- Gives hold to the wall joint of a swinging screen arm, inside a hollow steel post whose front wall is only 3 mm thick.
- Datum: the arm's swivel axis (x = 0), the inner face of that wall, and the swivel plane (z = 0).
- The joint's foot outside covers x = ±26, z = -128 to -23. Its four M6 screws sit at x = ±14, z = -118 and -33, and reach 8 mm past the wall's inner face.
- Two 5 mm cables pass at x = 0, z = -76, through a 25 mm hole in the wall.
- Inside, the post runs from x = -23 to 71, with 3 mm radii in its corners.
- The post is closed for good afterwards, so nothing in it can be held or replaced.
- Load: 14 kg of arm and screen, at most 0.71 m in front of the wall, about 98 Nm.
- 20 a year.

98 Nm over the 85 mm between the screw rows pulls 1.15 kN on the upper pair, or 0.6 kN a screw. A 3 mm wall would give M6 only three turns of thread. This plate is 8 mm thick, gives eight turns, and ends level with the screw tips.

It is mild steel, laser cut and tapped, and is welded in while the post is still open, because a loose nut could never be held later.

It measures 79.5 x 119 mm. In height it reaches 7 mm past the joint's foot at each end, which spreads the pull over more of the wall. On the near side it stops at x = -19.5, just clear of the radius in the post's corner, so that it lies flat. On the other side it runs on to x = 60. The cable hole is 25 mm, in line with the wall's. Its inner rim is rounded by 1 mm, because the cables turn down into the post over it, and would chafe on a sharp laser-cut edge when the arm swings. The plate would also fit turned over, so it is welded in with the rounded rim facing away from the wall.

CAD program (FreeCAD, mm):

```python
"""Arm backing. Welded into the right front post behind the wall joint before the corner strip closes it"""

import FreeCAD as App
import Part
from FreeCAD import Vector

BACK = Vector(0, 1, 0)

BACKING_T = 8
ARM_SCREWS = [(x, z) for x in (-14, 14) for z in (-118, -33)]
ARM_CABLE_Z = -76
ARM_HOLE = 25
RIM_R = 1


def drill(shape, points, way, d, depth):
    return shape.cut([Part.makeCylinder(d / 2, depth, p, way) for p in points])


def at_y(y, points):
    return [Vector(x, y, z) for x, z in points]


part = Part.makeBox(60 + 19.5, BACKING_T, 135 - 16, Vector(-19.5, 0, -135))
part = part.makeFillet(3, [e for e in part.Edges if abs(e.Length - BACKING_T) < 1e-3])
part = drill(part, at_y(0, ARM_SCREWS), BACK, 6, BACKING_T)
part = drill(part, [Vector(0, 0, ARM_CABLE_Z)], BACK, ARM_HOLE, BACKING_T)
# the cables turn down into the post over the hole's inner rim
rim = [
    e
    for e in part.Edges
    if isinstance(e.Curve, Part.Circle)
    and abs(e.Curve.Radius - ARM_HOLE / 2) < 1e-3
    and abs(e.Curve.Center.y - BACKING_T) < 1e-3
]
part = part.makeFillet(RIM_R, rim)

result = part
Part.show(result)
```
